On a soldering robot, a working head hangs in front of a covered beam. The carriage plate behind it is 118 mm wide, and the head's back plate stands parallel to it, 30 mm ahead. Bridge that gap above the beam and again below it.

Datum: the carriage's middle at the beam's mid-height. The two joints lie 69.5 mm above and below. At each, M5 threads in the carriage are 45 mm left and right of the middle, with a 6 mm dowel between them that passes on into the back plate. The beam's cover reaches 60.2 mm above and below mid-height and must not be touched.

The head weighs 104 N with its load, about 100 mm ahead of the joint. 600 a year.

Weight 100 mm ahead gives 10.4 N m. Over the 139 mm between the joints this becomes about 75 N of pull above and the same push below. That is little for the M5 screws, so stiffness and squareness decide the shape.

I use a solid bar of 6061-T6, milled from a block to 116 x 13 x 30 mm. The 30 mm fills the gap. It must be the same on both bars, or the head leans. At 13 mm thick the bar ends 63 mm from mid-height, 2.8 mm clear of the cover. At 116 mm long it stays 1 mm inside each end of the carriage.

Two 5.5 mm holes let the screws pass through to the carriage. The 6 mm hole in the middle guides the dowel, with a lead-in on the carriage side, where the bar is pushed on.

CAD program (FreeCAD, mm):

```python
"""Carriage bar. The origin is the middle of its face on the carriage, 69.5 mm above or below the brief's datum; z points ahead, to the back plate."""

import FreeCAD as App
import Part
from FreeCAD import Vector

CLEAR = {2: 2.4, 3: 3.4, 4: 4.5, 5: 5.5, 6: 6.6, 8: 9, 16: 17.5}
LEAD_IN = 0.5
BEAM_Y = 409
BLOCK_H = 16
CARRIER_T = 8
HEAD_Y = 355
HEAD_W = 118
BAR_T = 13
BAR_SCREWS = 90
BAR_D = BEAM_Y - BLOCK_H - CARRIER_T - HEAD_Y


def pair(pitch, mid=0):
    return mid - pitch / 2, mid + pitch / 2


def slab(xs, ys, zs, radius):
    box = Part.makeBox(xs[1] - xs[0], ys[1] - ys[0], zs[1] - zs[0], Vector(xs[0], ys[0], zs[0]))
    upright = [e for e in box.Edges if e.BoundBox.ZLength > (zs[1] - zs[0]) / 2]
    return box.makeFillet(radius, upright)


bar = slab(pair(HEAD_W - 2), pair(BAR_T), (0, BAR_D), 2)
holes = [Part.makeCylinder(CLEAR[5] / 2, BAR_D, Vector(x, 0, 0)) for x in pair(BAR_SCREWS)]
holes.append(Part.makeCylinder(6 / 2, BAR_D))
lead_in = Part.makeCone(6 / 2 + LEAD_IN, 6 / 2, LEAD_IN)
for tool in holes + [lead_in]:
    bar = bar.cut(tool)

result = bar
Part.show(result)
```
